Three of these hold the steam vessel in its base, 12,000 a year. They sit under the vessel's floor and rest on shelves of the base.

Heights are from the underside of the floor's flat centre, radii from the vessel's axis. The floor is 2 mm stainless 304. It is flat to radius 56 mm, then rises outward at 8° until a 25 mm knuckle turns it into the wall at 142 mm. The shelf's top face is 7 mm below the datum. An M5 screw comes up through it at radius 128 mm, with its tip 8 mm above the shelf, and needs a square weld nut, 9 x 9 x 4.2 mm. Each support carries 60 N. The floor reaches 126 °C, and the vessel is polished after welding.

The shelf is 7 mm below the floor's centre and the floor slopes upward above it, so the part has to step up and then follow the slope. A Z-shaped strip does both. It is 304, like the floor, so the weld joins like metals and doesn't rust. With 12,000 a year it comes from a progressive die.

The upper flange is 22 mm long and tilted 8°, so it lies flat on the cone, inside the knuckle, where resistance welds hold it. The foot lies flat on the shelf and has a 7 mm hole under the weld nut at radius 128 mm. The web between them stands at 113.5 mm, which leaves the nut and the screw's tip free below the floor.

I choose 2.5 mm sheet, 24 mm wide. The 60 N acts about 16 mm from the web's middle: 60 × 16 / (24 × 2.5² / 6) = 38 MPa, low enough for annealed steel at 126 °C.

The part in CadQuery (millimetres):

```python
"""Vessel tab. z = 0 is the seat, the shelf's top face, 7 mm below the underside of the floor's flat centre; x is the radius from the vessel's axis."""

import cadquery as cq
from math import cos, radians, sin, sqrt, tan

THIN = 0.8
HEAVY = 2.5
NUT_HOLE = 7
FLOOR_Z = 111
FLAT_R = 56
DISH = 8
SKIRT_R = 143.5
SKIRT_IN = SKIRT_R - THIN
TAB_W = 16
VESSEL_TAB_W = 24
TAB_END = 7.5
SHORT_TAB = 14.5
TAB_R = sqrt(SKIRT_IN**2 - (TAB_W / 2) ** 2)
SEAT_R = TAB_R - SHORT_TAB
SEAT_Z = 104


def floor_height(r):
    """Height of the dished floor above the seat."""
    return FLOOR_Z - SEAT_Z + (r - FLAT_R) * tan(radians(DISH))


web = SEAT_R - SHORT_TAB
web_in = web - HEAVY
end = web - SHORT_TAB - TAB_END
slope = radians(DISH)
top = floor_height(web)
under = floor_height(web_in) - HEAVY / cos(slope)

tab = (
    cq.Workplane("XZ")
    .polyline(
        [
            (SEAT_R + TAB_END, HEAVY),
            (web, HEAVY),
            (web, top),
            (end, floor_height(end)),
            (end + HEAVY * sin(slope), floor_height(end) - HEAVY * cos(slope)),
            (web_in, under),
            (web_in, 0),
            (SEAT_R + TAB_END, 0),
        ]
    )
    .close()
    .extrude(VESSEL_TAB_W / 2, both=True)
)

# each bend has one thickness inside
for x, z, radius in [
    (web, HEAVY, HEAVY),
    (web_in, 0, 2 * HEAVY),
    (web, top, 2 * HEAVY),
    (web_in, under, HEAVY),
]:
    tab = tab.edges(cq.selectors.NearestToPointSelector((x, 0, z))).fillet(radius)

nut_hole = cq.Workplane("XY").center(SEAT_R, 0).circle(NUT_HOLE / 2).extrude(HEAVY)

result = tab.cut(nut_hole)
```
